The front of a tube laser's cabin hangs out over the aisle and is carried from the bed by two brackets, 80 a year. From the bed's centre plane (y, negative towards the aisle) and the floor (z), the bed's steel beam has its face at y = -480 from z = 220 to 520, and the cabin's sill, a 50 mm square tube with a 6 mm wall, rests at z = 300 with its centre at y = -872, close behind a front sheet whose inner side is at y = -897. Each bracket bears about 1.3 kN, and the cabin must be removable.

This is a short cantilever with 392 mm of lever, so the moment is 1.3 kN x 0.392 = 0.51 kN m. A solid 50 x 50 mm S235 bar has a modulus of 20.8 cm³, which gives 25 MPa at the weld and about 0.24 mm of sag. A tube with a gusset would be lighter, but it needs more cutting and welding and gives no depth for a thread.

The bar is sawn to 412 mm, welded to the beam and painted. Its top lies at z = 300 under the sill, and it matches the sill's width. It ends 20 mm beyond the sill's centre, 5 mm short of the front sheet.

One M10 thread, 25 mm deep from the top, takes a screw through the sill's lower wall, so the cabin lifts off once the screws are out.

The model, in CadQuery:

```python
"""Cabin bracket."""

import cadquery as cq

SKIN = 2
SHEET = 3
BED_Y = 480
CABIN_Y = (-900, 1165)
FRAME = (50, 50, 6, 10)
FRAME_Y = (CABIN_Y[0] + SHEET + FRAME[0] / 2, CABIN_Y[1] - SKIN - FRAME[0] / 2)
BRACKET_Z = (250, 300)

start = FRAME_Y[0] - 20

result = (
    cq.Workplane("XY", origin=(0, start, BRACKET_Z[0]))
    .box(FRAME[0], -BED_Y - start, BRACKET_Z[1] - BRACKET_Z[0], centered=(True, False, False))
    .faces(">Z")
    .workplane(origin=(0, FRAME_Y[0], BRACKET_Z[1]))
    .hole(10, 25)
)
```
